A robot's elbow joint turns its forearm through this part, which also leads the wires round the corner. Datum: the centre of the joint's face, with the joint's axis as z and the forearm pointing along x.

Requirements:
- Joint: 118 mm face, 93.9 mm pilot 6.5 mm long. Ten M4 screws on a 103 mm circle reach 7.2 mm in, five on each side, 30° apart, centred on +y and −y. An M3 screw enters the pilot from −x, 3.25 mm behind the face.
- A 23 mm hub with its wire grip and wires stands 13 mm into the part.
- Forearm tube: axis 51.5 mm behind the face, end at x = 78. It is 75 mm outside and bored to 71 mm, 23 mm deep, for bonding. A 4 mm pin enters 15 mm from its end, on the joint's side.
- Moment: up to 250 Nm about z.
- Indoor use, IP54.
- Yearly need: 2,500.

The inside has to turn through 90° while it narrows, and no solid core could be drawn out of it. I cast the part in A356 in a permanent mould round a sand core, then machine the two ends.

The body is a smooth reducing bend, from 118 mm at the joint to 76 mm at the forearm, with a wall of 4.5 mm that grows to 6.5 mm at the forearm. Behind the joint's face a thick ring, 14 mm deep, gives the M4 threads their metal. It is cast with 1.5 mm of stock in the bore and machined to 94 mm for the pilot.

At the other end a spigot, 70.9 mm across and 22 mm long, leaves 0.05 mm of glue all round. Its bore is 63 mm, so at 250 Nm it sees 19 MPa. The pin hole lies on the neutral axis, where this bending is near zero. The glue sees about 250,000 / (π × 35.45² × 21.5) = 3 MPa. The 76 mm shoulder covers the tube's end.

The part in CadQuery (millimetres):

```python
"""Elbow counterpart."""

import math
import cadquery as cq

WRIST_OFFSET = 109.15
BOND = 0.05
PRESS = 0.015
LEAD = 0.5
PITCH = {4: 0.7}
DRILL_POINT, OVERRUN = 0.182, 1.7  # a 140 degree point, in diameters; drilled length past a thread, in pitches
PILOT, SOCKET_DEPTH = 6.5, 7


class Large:
    r, port_x = 59, 66
    rim_t, screw, bolt_r, bolt_length, align_angle = 4, 4, 51.5, 12, 90
    bolts = [group + 30 * k for group in (0, 180) for k in range(-2, 3)]
    pilot_r = 47


class Small:
    port_z, port_x = 46.65, 48


LARGE, SMALL = Large(), Small()
FORE_R, FORE_WALL, FORE_LAP = 37.5, 2.5, 22
SEAT_CUT = 0.5
TUBE_PIN_D = 4
TUBE_PIN_L = 6
TUBE_PIN_AT = 15
FORE_SEAT_R = FORE_R - FORE_WALL + SEAT_CUT
FORE_Y = WRIST_OFFSET - SMALL.port_x - SMALL.port_z
CORNER_X, CORNER_Z, CORNER_WALL, CORNER_RING, CORNER_STOCK = 78, LARGE.port_x - FORE_Y, 4.5, 14, 1.5
CORNER_ROWS = [(0, 0, 0, LARGE.r), (6, 24, 18, 56.5), (25, 42, 42, 49.5), (52, 50, 68, 42), (CORNER_X, CORNER_Z, 90, 38)]  # out, down, turn, radius
CORNER_BORE_R = FORE_SEAT_R - 4


def bolt_depth(j):
    return j.bolt_length - j.rim_t + 0.3


def blind_hole(d, depth, drill, beyond):
    """A tapped or reamed hole below z = 0, with the drilled length and point beyond it."""
    return (
        cq.Workplane("XZ")
        .polyline([
            (0, 0), (d / 2, 0), (d / 2, -depth), (drill / 2, -depth),
            (drill / 2, -depth - beyond), (0, -depth - beyond - DRILL_POINT * drill),
        ])
        .close()
        .revolve(360, (0, 0, 0), (0, 1, 0))
    )


def socket(body, j, turn):
    """The female side: pilot bore, tapped bolt circle and the thread of the alignment screw."""
    bore = (
        cq.Workplane("XZ")
        .polyline([
            (0, 1), (j.pilot_r + LEAD, 1), (j.pilot_r + LEAD, 0),
            (j.pilot_r, -LEAD), (j.pilot_r, -SOCKET_DEPTH), (0, -SOCKET_DEPTH),
        ])
        .close()
        .revolve(360, (0, 0, 0), (0, 1, 0))
    )
    body = body.cut(bore)

    pitch = PITCH[j.screw]
    thread = blind_hole(j.screw, bolt_depth(j), j.screw - pitch, OVERRUN * pitch).translate((j.bolt_r, 0, 0))
    for angle in j.bolts:
        body = body.cut(thread.rotate((0, 0, 0), (0, 0, 1), angle + turn))

    align_screw = (
        cq.Workplane("YZ", origin=(j.pilot_r - 1, 0, -PILOT / 2))
        .circle(3 / 2)
        .extrude(j.r + 9 - j.pilot_r)
        .rotate((0, 0, 0), (0, 0, 1), j.align_angle + turn)
    )
    return body.cut(align_screw)


def corner_plane(out, down, turn):
    c, s = math.cos(math.radians(turn)), math.sin(math.radians(turn))
    return cq.Plane(origin=(out, 0, -down), xDir=(c, 0, s), normal=(s, 0, -c))


def corner_body(wall=0):
    """The reducing bend from the elbow's flange to the forearm or, with a wall, the room inside."""
    rings = []
    for out, down, turn, radius in CORNER_ROWS:
        r = CORNER_BORE_R if wall and out == CORNER_X else radius - wall
        rings.append(cq.Workplane(corner_plane(out, down, turn)).circle(r).val())
    body = cq.Workplane(obj=cq.Solid.makeLoft(rings))
    if wall:
        body = body.cut(cq.Workplane("XY").rect(4 * LARGE.r, 4 * LARGE.r).extrude(-CORNER_RING))
    return body


outside, room, spigot_r = corner_body(), corner_body(CORNER_WALL), FORE_SEAT_R - BOND
corner = outside.cut(room).cut(
    cq.Workplane("XY").circle(LARGE.pilot_r - CORNER_STOCK).extrude(-CORNER_RING)
)

# The spigot that the forearm is bonded on
spigot = (
    cq.Workplane(corner_plane(*CORNER_ROWS[-1][:3]))
    .circle(spigot_r)
    .extrude(FORE_LAP)
    .faces(">X")
    .chamfer(LEAD)
    .faces(">X")
    .workplane()
    .hole(2 * CORNER_BORE_R)
)
corner = corner.union(spigot)

tube_pin_hole = (
    cq.Workplane("XY", origin=(CORNER_X + TUBE_PIN_AT, 0, FORE_SEAT_R - CORNER_Z + 1))
    .circle(TUBE_PIN_D / 2 - PRESS)
    .extrude(-(TUBE_PIN_L + 1))
)
corner = corner.cut(tube_pin_hole)

result = socket(corner, LARGE, 90)
```
